A crawler pushes deep oil sludge inward with two steel scraper wings, one on each side. Each wing needs a flexible edge. Take the middle of the wing's six screws as datum, 71 mm above the floor.

- Wing plate: lower edge 15 mm below the datum, tip 56 mm outward from it.
- Screws: M3, in columns at −44, 0 and +44 mm and rows at ±8 mm.
- A steel strip, 104 × 30 mm and centred on the datum, presses the edge against the wing with a gap of 2.7 mm.
- Sweep down to 40 mm above the floor or lower, and yield to seams and debris.
- Touch a tank wall before the steel tip does.
- Oil, water, −10 to 50 °C.
- 60 a year, replaced when worn.

Oil rules out natural rubber, so this is nitrile sheet. At 3 mm it is squeezed by a tenth in the 2.7 mm gap, which grips it along the whole strip and not only at the screws.

The piece is 118 × 49 mm. Its lower edge hangs 19 mm below the steel, 37 mm above the floor, and that free band can fold back over debris. At the outer end it runs 10 mm past the wing's tip, so rubber meets the wall first.

Six holes of 3.6 mm clear the M3 screws. The hole pattern is symmetrical about its middle line, so one flat shape, turned over, fits the other wing and a crew carries a single spare. A laser cuts outline and holes together from sheet, without a die.

The part in FreeCAD (millimetres):

```python
"""Wing lip."""

import FreeCAD as App
import Part
from FreeCAD import Vector

SIDES = (-1, 1)  # lower, upper row of screws
LIP_T = 3
LIP_FROM = 37
CLAMP_Z = 71
CLAMP_H = 30
CLAMP_ROWS = 16
WING_LIP_L = 118
LIP_HOLE = 3.6
WING_CLAMP_L, WING_SCREWS = 104, [(44 * k, s * CLAMP_ROWS / 2) for k in (-1, 0, 1) for s in SIDES]


def strip(length, low, high, thickness, screws, shift=0):
    piece = Part.makeBox(length, high - low, thickness, Vector(shift - length / 2, low, 0))
    corners = [e for e in piece.Edges if abs(e.CenterOfMass.z - thickness / 2) < 1e-3]
    piece = piece.makeFillet(2, corners)
    holes = [Part.makeCylinder(LIP_HOLE / 2, thickness + 2, Vector(x, y, -1)) for x, y in screws]
    return piece.cut(holes)


def make_wing_lip():
    return strip(WING_LIP_L, LIP_FROM - CLAMP_Z, CLAMP_H / 2, LIP_T, WING_SCREWS, (WING_LIP_L - WING_CLAMP_L) / 2)


result = make_wing_lip()
Part.show(result)
```
